Two parallel plates, 50 thick and 70 apart, form the C-shaped frame of a punching machine. This part ties them round the throat, which 912 kN at the punch tries to open. Positions (x, z) in mm: x behind the punch axis, z from the floor.
- The plates' throat edge has corners at (360, 1237), radius 90, and at (360, 900) and (251, 791), radius 150. Above, it climbs forward at 30°; below, it runs level. No weld may touch this edge. At z 1000 the plates run back from it, unbroken, to x 1451.
- The punch bed's underside is at z 791. Behind x 185 the bed is cut away over the plates; this part joins it in front of that.
- An upright cable tube, 28 across, at x 460 is fixed to this part.
- The punch cylinder's tongue fills the gap above z 1295.
- Slugs leave forward, by a chute that ends at x 64.
- Quantity: 300 a year.

The punch bends the frame about the middle of its section, and pulls hardest at the throat edge. At z 1000 the middle of the plates lies at x (360 + 1451) / 2 = 906, so the moment is 912 kN x 0.906 m = 826 kN m. Thicker side plates would add weight everywhere, so I fill the gap only where the bending is. The core is one 70 mm piece of S355, flame cut. Beside the throat it is 74 mm wide and adds 74 x 70 = 5,180 mm² close to the loaded edge.

Its own edge follows the throat 12 mm further back. The fillet welds lie on that step, and the plates' most stressed edge stays unwelded.

Under the jaw an arm reaches forward to x 140 and meets the bed over 28 mm, 17 mm before the bed's cut-out. The arm deepens toward the throat, as the bending does. It stays 76 mm clear of the slug chute.

The straight back at x 446 touches the cable tube, which is welded to it. The top at z 1285 leaves 10 mm below the tongue.

The model, in CadQuery:

```python
"""Throat core. Here the punch axis stands at x = -800, so x is 800 less than in the brief; z is measured from the floor, and y from the middle of the gap."""

import math
import cadquery as cq

CABLE_WAY = (-340, 0)
CONDUIT_D = 28
GAP_Y = 35
THROAT_X = -440
THROAT_Z = (900, 1237)
THROAT_R = (150, 90)
CORE_X, CORE_TOP, CORE_BACK = (-660, CABLE_WAY[0] - CONDUIT_D / 2), 1285, 12  # the frame is solid round the throat; the core stands back for its fillet welds
PUNCH_BED_Z = (791, 836)


def polar(radius, angle, centre=(0, 0)):
    return centre[0] + radius * math.cos(math.radians(angle)), centre[1] + radius * math.sin(math.radians(angle))


THROAT_SLOPE = math.tan(math.radians(30))
JAW_ROOT_X = THROAT_X - THROAT_Z[0] + PUNCH_BED_Z[0]  # the throat sweeps into the jaw at 45 degrees, inside a notch of the bed
BED_NOTCH_X = JAW_ROOT_X - 66  # the bed's welds end short of that radius
THROAT = [(THROAT_X, THROAT_Z[1], THROAT_R[1]), (THROAT_X, THROAT_Z[0], THROAT_R[0]), (JAW_ROOT_X, PUNCH_BED_Z[0], THROAT_R[0])]
CORE_EDGE = [(*polar(CORE_BACK / math.cos(math.radians(turn / 2)), out, (x, z)), radius + CORE_BACK) for (x, z, radius), turn, out in zip(THROAT, (60, 45, 45), (30, -22.5, -67.5))]
THROAT_CORE = [(BED_NOTCH_X - 5, PUNCH_BED_Z[0] - CORE_BACK), (BED_NOTCH_X - 5 - CORE_BACK, PUNCH_BED_Z[0]), (CORE_X[0], PUNCH_BED_Z[0]), (CORE_X[0], 755), (-470, 715),
               (CORE_X[1], 830), (CORE_X[1], 1230), (-400, CORE_TOP), (CORE_EDGE[0][0] - (CORE_TOP - CORE_EDGE[0][1]) / THROAT_SLOPE, CORE_TOP), *[(x, z) for x, z, _ in CORE_EDGE]]

core = cq.Workplane("XZ").polyline(THROAT_CORE).close().extrude(GAP_Y, both=True)
for x, z, radius in CORE_EDGE:
    core = core.edges("|Y").edges(cq.selectors.NearestToPointSelector((x, 0, z))).fillet(radius)

result = core
```
